On both faces of every planet in a reducer, a washer shuts in the loose needles and keeps the gear from rubbing on its carrier. The planet is 11 mm wide, has a 13 mm raceway and a recess 16.3 mm across and 0.5 deep in each face, and turns at 675 rpm on an 8 mm pin between cheeks 12.2 mm apart. The needles are 9.8 mm long. Everything runs in grease; total end play should be about 0.2 mm, and 9,000 washers are needed a year.

From recess floor to recess floor the planet measures 10 mm, so 2.2 mm is left between the cheeks for two washers. At 1 mm each they leave the 0.2 mm of play, and they stand 0.5 mm proud of the gear's faces, which therefore never touch the carrier. The needles get 0.2 mm of their own between the washers.

The 16 mm outside drops into the recess with 0.15 mm all round. The 8.3 mm bore has the same clearance on the pin, so the washer covers nearly all of the needles' ends and can't wander.

Hard spring-steel strip wears well against the cheeks and comes at an accurate thickness. At 9,000 a year a compound die pays: it pierces and blanks in one stroke, which keeps the bore true to the outside and the washer flat. Tumbling takes off the burr that would otherwise scrape the needles.

The part in OpenSCAD (millimetres):

```openscad
// Thrust washer.

$fn = 96;

WASHER_BORE = 8.3;
WASHER_D = 16;
WASHER_THICK = 1;

eps = 0.01;

module ring(outside, bore, thick) {
    difference() {
        cylinder(d = outside, h = thick);
        translate([0, 0, -eps])
            cylinder(d = bore, h = thick + 2 * eps);
    }
}

ring(outside = WASHER_D, bore = WASHER_BORE, thick = WASHER_THICK);
```
